A spinning-cup sprayer needs a floor that closes its tubular housing, carries the motor and brings liquid to the cup. Measure from the housing's mouth, which is 40 mm in bore and 46 outside, with two opposite M3 screw holes 5 mm inside. The motor, 24.4 mm across, stands inside with its face at the mouth; it has a 6.9 x 2 mm boss and two M3 threads 17 mm apart. The cup, 50 mm wide, starts 5.5 mm beyond the mouth. A 4.5 mm steel feed tube arrives 16.3 mm off the axis, a quarter turn from the side screw holes, and stops 1 mm inside the mouth; a check valve of 5.5 x 7.3 mm follows it and must discharge into the cup. Pump pressure can reach 350 kPa. Everything is wet with pesticide and warms in the sun, and water must not collect round the motor. Make 2,400 a year.

Pesticide, press fits and 2,400 a year suggest acetal turned from bar: it resists most sprays, swells little and needs no mould.

A spigot, 39.9 mm across and 9 mm long, enters the housing and takes the two side screws in threads. Below it a 4 mm rim widens to 52 mm, just over the cup's 50, and leaves 1.5 mm before the cup. The motor stands in a 24.5 mm pocket, held by two countersunk screws from below, so no heads reach toward the cup.

The feed hole sits in the ring between the pocket and the spigot's outside. It is 4.4 mm for the tube and 5.4 mm for the valve. That 0.1 mm of grip keeps both tight when the plastic is warm and wet; 350 kPa pushes the valve with only 8 N. The valve ends 0.8 mm inside the cup.

Two 2 mm weep holes at the same radius drain the motor's room.

The model, in FreeCAD:

```python
"""Atomiser floor. The housing's mouth is at z = 236, and z runs down toward the cup."""

import FreeCAD as App
import Part
from FreeCAD import Vector
from math import cos, radians, sin

M3_CLEAR = 3.4
M3_SINK = 6.8
CAN_FROM = 208
CAN_TO = 236
CAN_D = 44
CAN_BORE = 40
RIM_D = 52
RIM_T = 4
SPIGOT_L = 9
FLOOR_SCREW_AT = 231
CUFF_D = 46
FEED_R = 16.3
FEED_D = 4.5
FEED_TO = 235
VALVE_D = 5.5
FLOOR_GRIP = 0.1  # keeps valve and feed tube tight in the acetal floor when it is hot and wet
WEEP_D, WEEP_ANGLES = 2, (135, 225)  # drain the motor's room
SPINNER_D = 24.4
SPINNER_PCD = 17
Y = Vector(0, 1, 0)
Z = Vector(0, 0, 1)


def polar(radius, angles):
    return [(radius * cos(radians(a)), radius * sin(radians(a))) for a in angles]


def turned(points):
    """Revolves an outline of (radius, z) about Z."""
    outline = Part.makePolygon([Vector(r, 0, z) for r, z in points + points[:1]])
    return Part.Face(outline).revolve(Vector(0, 0, 0), Z, 360)


def drill(shape, at, way, d, depth):
    return shape.cut(Part.makeCylinder(d / 2, depth, Vector(*at), way))


FLOOR_OUTSIDE = [(CAN_BORE / 2 - 0.55, CAN_TO - SPIGOT_L), (CAN_BORE / 2 - 0.05, CAN_TO - SPIGOT_L + 0.5), (CAN_BORE / 2 - 0.05, CAN_TO), (CUFF_D / 2, CAN_TO), (RIM_D / 2, CAN_TO + 2.5), (RIM_D / 2, CAN_TO + RIM_T)]

floor = turned([(0, CAN_TO - SPIGOT_L), *FLOOR_OUTSIDE, (0, CAN_TO + RIM_T)])
floor = drill(floor, (0, 0, CAN_TO), Z * -1, SPINNER_D + 0.1, SPIGOT_L)
floor = drill(floor, (0, 0, CAN_TO), Z, 7, RIM_T)
floor = drill(floor, (FEED_R, 0, CAN_FROM), Z, FEED_D - FLOOR_GRIP, CAN_D)
floor = drill(floor, (FEED_R, 0, FEED_TO), Z, VALVE_D - FLOOR_GRIP, CAN_D)
for x, y in polar(FEED_R, WEEP_ANGLES):
    floor = drill(floor, (x, y, CAN_FROM), Z, WEEP_D, CAN_D)
for s in (-1, 1):
    floor = drill(floor, (0, 0, FLOOR_SCREW_AT), Y * s, 3, CAN_D)
    top = Vector(0, s * SPINNER_PCD / 2, CAN_TO + RIM_T)
    floor = drill(floor, top, Z * -1, M3_CLEAR, RIM_T)
    floor = floor.cut(Part.makeCone(M3_SINK / 2, 0, M3_SINK / 2, top, Z * -1))

result = floor.removeSplitter()
Part.show(result)
```
